- Carries a bicycle saddle and slides in the frame to set its height.
- Datum: the post's top end. The post leans back 18 degrees.
- Saddle clamp: fits a round pin of 22.2 mm and covers the top 24 mm.
- Frame sleeve: 25.2 mm bore, 79 mm long. Its top 16 mm is squeezed to grip the post. Below it the frame tube is 32 mm inside and clear.
- At the highest setting the sleeve's mouth is 231 mm below the datum, and at least 65 mm of post must remain inside. This limit must be visible.
- Travel with full grip: at least 160 mm along the post.
- Load: 1,000 N straight down, 75 mm behind the datum.
- Wet, salted roads. 20,000 a year.

Two diameters are given: 22.2 mm for the saddle and a 25.2 mm bore for the frame. I start from S355 tube 25 mm across with a 19 mm bore and turn the top 36 mm down to 22.2 mm. A 10 mm cone leads back to full size, without a sharp step.

The pin's foot is the weakest place. The load acts 86 mm behind it, so 86 N m / 498 mm³ = 173 MPa, about half of yield. At the sleeve's mouth, with the post fully up, the stress is about 156 MPa.

The post is 300 mm long, which keeps 69 mm in the sleeve at the top setting. A shallow turned ring marks that limit. Full diameter begins 46 mm below the top, so the sleeve grips properly over 185 mm of travel. Lower than that it would close on the cone and pin, and hold badly. The post is painted.

CAD program (FreeCAD, mm):

```python
"""Seat post."""

import FreeCAD as App
import Part
from FreeCAD import Vector

POST_D = 25
POST_MARK = 69
MARK_W = 1.5
MARK_DEPTH = 0.2
POST_LENGTH = 300
PIN_D = 22.2
POST_OUT = [(POST_D, -POST_LENGTH), (POST_D, -46), (PIN_D, -36), (PIN_D, 0)]
POST_IN = [(19, -POST_LENGTH), (19, 0)]


def marked(d, z):
    """The outline of a shallow ring above z."""
    return [(d, z), (d - 2 * MARK_DEPTH, z), (d - 2 * MARK_DEPTH, z + MARK_W), (d, z + MARK_W)]


outside = [POST_OUT[0], *marked(POST_D, POST_MARK - POST_LENGTH), *POST_OUT[1:]]

points = [Vector(d / 2, 0, z) for d, z in outside + POST_IN[::-1]]
profile = Part.Face(Part.makePolygon(points + points[:1]))
result = profile.revolve(Vector(0, 0, 0), Vector(0, 0, 1), 360)

Part.show(result)
```
